A coloured facing covers the socket side of a drive unit's painted electronics housing, which is hosed clean. Positions are from the motor's axis. The housing's face is 94.6 wide, from 68.4 above to 45.3 below. Its upper corners are cut off by 10.5 × 13 and rounded to R7; its bottom is bowed to R140, with R10.5 corners, and its edge is rounded by 0.8. The motor body stands on it: 90 round, 87 across the flanks, with four 8 mm ribs at radius 44.5, 26° above and below level, blended by R2. Socket flanges 17 across sit at 56.2 up, in the middle and 30 to either side; others of 12.8 sit at 38.2 up and 36.3 out. Two 2 mm status lamps at 66.6 up, 15 out, must show. Yearly volume is 2,000.

It only has to give colour and stay stuck, so it is self-adhesive polyester, 0.25 thick, cut on a steel-rule die. One stroke cuts the outline and all holes.

The outline stays 0.8 inside the housing's, because film laid on the rounded edge would lift under the hose. It keeps 0.6 away from the motor body and 0.5 from each socket's flange, so that the flanges sit on metal and the film's edge hardly shows.

A steel-rule die cuts to about ±0.25. With a gap of only 0.1 a flange could land on the film, and 0.25 of film under it takes up all 0.2 of its O-ring's squeeze and lets water in. So the holes are 18 and 13.8 across, and the 0.25 that the die leaves of the gap is for laying the film, with a jig that locates in the socket holes. Between each small socket's hole and the motor's opening only 0.2 of film would remain, where the die's rules, 0.7 thick, have no room side by side. A slot 8 wide, from each small hole straight toward the motor's axis, takes that strip out and leaves ends about 1.65 wide. Below the middle socket 1.6 of film remains, which has room for both rules.

Below the motor, body and housing end almost level, and the film would run out into two thin points. I cut it away there over a width of 36, which leaves ends about 1.4 wide. The lamps sit right at the upper edge, where a hole would leave a weak strip above it. Two open notches, 2.6 wide and 1.2 deep, leave more than half of each lamp in sight.

CAD program (CadQuery, mm):

```python
"""Face film."""

import math
import cadquery as cq

BODY_D, BODY_FLANK_D = 90, 87
BODY_RIB_CIRCLE, BODY_RIB_ANGLE, BODY_RIB_D, BODY_RIB_BLEND = 89, 26, 8, 2
BOX_W, BOX_TOP, BOX_BOTTOM, BOX_BOW = 94.6, 68.4, 45.3, 140
BOX_CUT_X, BOX_CUT_Y, BOX_CORNER, BOX_FOOT = 10.5, 13, 7, 10.5
CAST_FILLET = 0.8
FILM_T, FILM_MARGIN, FILM_GAP, FILM_OPEN = 0.25, CAST_FILLET, 0.6, 36
FLANGE_GAP, SLOT_W = 0.5, 8  # the die cuts to 0.25; a slot opens each small socket's hole into the motor's opening
LAMP_X = 15
LAMP_W = 2.6
LAMP_H = 1.2
M12 = dict(flange=17)
M8 = dict(flange=12.8)
PORT_PITCH, PORT_Y, SMALL_PORT_X, SMALL_PORT_Y = 30, 56.2, 36.3, 38.2


def polar(r, angle):
    return r * math.cos(math.radians(angle)), r * math.sin(math.radians(angle))


PORTS = {
    "IO": (M12, (PORT_PITCH, PORT_Y)),
    "Power": (M12, (0, PORT_Y)),
    "CAN": (M12, (-PORT_PITCH, PORT_Y)),
    "USB": (M8, (SMALL_PORT_X, SMALL_PORT_Y)),
    "Brake": (M8, (-SMALL_PORT_X, SMALL_PORT_Y)),
}
MOTOR_TIES = [polar(BODY_RIB_CIRCLE / 2, a) for a in (BODY_RIB_ANGLE, 180 - BODY_RIB_ANGLE, 180 + BODY_RIB_ANGLE, -BODY_RIB_ANGLE)]


def both_sides(points):
    return [(side * x, y) for x, y in points for side in (-1, 1)]


def body_outline(grow):
    """The motor body's section: round, with thinner flanks between its four ribs."""
    outline = (
        cq.Workplane("XY")
        .circle(BODY_D / 2 + grow)
        .extrude(FILM_T)
        .cut(cq.Workplane("XY").rect(2 * BODY_D, 2 * MOTOR_TIES[0][1]).extrude(FILM_T))
        .union(cq.Workplane("XY").circle(BODY_FLANK_D / 2 + grow).extrude(FILM_T))
    )
    for tie in MOTOR_TIES:
        outline = outline.union(cq.Workplane("XY").center(*tie).circle(BODY_RIB_D / 2 + grow).extrude(FILM_T))
    return (
        outline.edges("|Z")
        .filter(lambda e: abs(e.Center().y) > 1 and math.hypot(e.Center().x, e.Center().y) < BODY_D / 2 + grow + 0.01)
        .fillet(BODY_RIB_BLEND - grow)
    )


def box_outline(grow):
    """The electronics housing at its face: upper corners cut off, bottom bowed."""
    half = BOX_W / 2
    foot = (half, BOX_BOW - BOX_BOTTOM - math.sqrt(BOX_BOW**2 - half**2))
    shoulder, crown = (half, BOX_TOP - BOX_CUT_Y), (half - BOX_CUT_X, BOX_TOP)
    return (
        cq.Workplane("XY")
        .polyline([foot, shoulder, crown] + [(-x, y) for x, y in (crown, shoulder, foot)])
        .threePointArc((0, -BOX_BOTTOM), foot)
        .close()
        .offset2D(grow)
        .extrude(FILM_T)
        .edges("|Z")
        .filter(lambda e: e.Center().y > 0)
        .fillet(BOX_CORNER + grow)
        .edges("|Z")
        .filter(lambda e: e.Center().y < 0 and abs(e.Center().x) > half + grow - 0.01)
        .fillet(BOX_FOOT + grow)
    )


film = (
    box_outline(-FILM_MARGIN)
    .cut(body_outline(FILM_GAP))
    .cut(cq.Workplane("XY").center(0, -BOX_BOTTOM).rect(FILM_OPEN, BOX_BOTTOM).extrude(FILM_T))
)
for size, (x, y) in PORTS.values():
    film = film.cut(cq.Workplane("XY").center(x, y).circle(size["flange"] / 2 + FLANGE_GAP).extrude(FILM_T))
    if size is M8:
        inward = cq.Plane(origin=(x, y, 0), xDir=(-x, -y, 0), normal=(0, 0, 1))
        film = film.cut(cq.Workplane(inward).box(M8["flange"], SLOT_W, FILM_T, centered=(False, True, False)))
film = film.cut(
    cq.Workplane("XY")
    .pushPoints(both_sides([(LAMP_X, BOX_TOP - FILM_MARGIN)]))
    .rect(LAMP_W, 2 * LAMP_H)
    .extrude(FILM_T)
)

result = film
```
